Under a hoverbike's seat, eight battery packs 66 mm wide and 370 mm long stand side by side with 5 mm between them in a metal tray that measures 573 × 382 mm inside, and one of these spacers at each end of the packs keeps them apart and off the tray's walls. It lies on a foam strip level with the packs' undersides; at the rear, plugs enter the packs from 28 mm above that level, and air must still pass between the packs over most of their length. Each pack weighs 4.1 kg and pushes forward with about 360 N in a 9 g stop, when the tray's wall may take over; four spacers a year.

One comb does the work of many loose pads and can't be fitted in the wrong order. It is laser-cut from 10 mm foam sheet, 573 mm wide to fill the tray. Nine teeth, 5 mm wide and 25 mm long, fill the gaps between the packs and at both walls. A 6 mm back joins them and fills the space between the packs' ends and the tray.

The short teeth leave 320 mm of each gap open for air between the two combs. At 10 mm high the comb stays 18 mm below the plugs. Foam is soft enough not to chafe the packs, but it is no crash stop: 360 N on 66 × 10 mm is 0.55 MPa, which may flatten it until the tray's wall takes the load.

CAD program (OpenSCAD, mm):

```openscad
// Seat cradle. A foam comb that keeps the packs apart and off the tray's walls; its back lies toward +y

$fn = 96;

SHEET = 2;
PACKS = 8;
PACK_L = 370;
PACK_W = 66;
PACK_GAP = 5;
PACK_X = [for (k = [0 : PACKS - 1]) (PACK_W + PACK_GAP) * (k - (PACKS - 1) / 2)];
PAD_Y = 160;
CRADLE_T = 10;
SEAT_BOX_W = 577;

end = PACK_L / 2 - PAD_Y;

linear_extrude(height = CRADLE_T)
    difference() {
        translate([0, (end + PACK_GAP + 1) / 2])
            square([SEAT_BOX_W - 2 * SHEET, end + PACK_GAP + 1], center = true);
        for (x = PACK_X)
            translate([x, 0])
                square([PACK_W, 2 * end], center = true);
    }
```
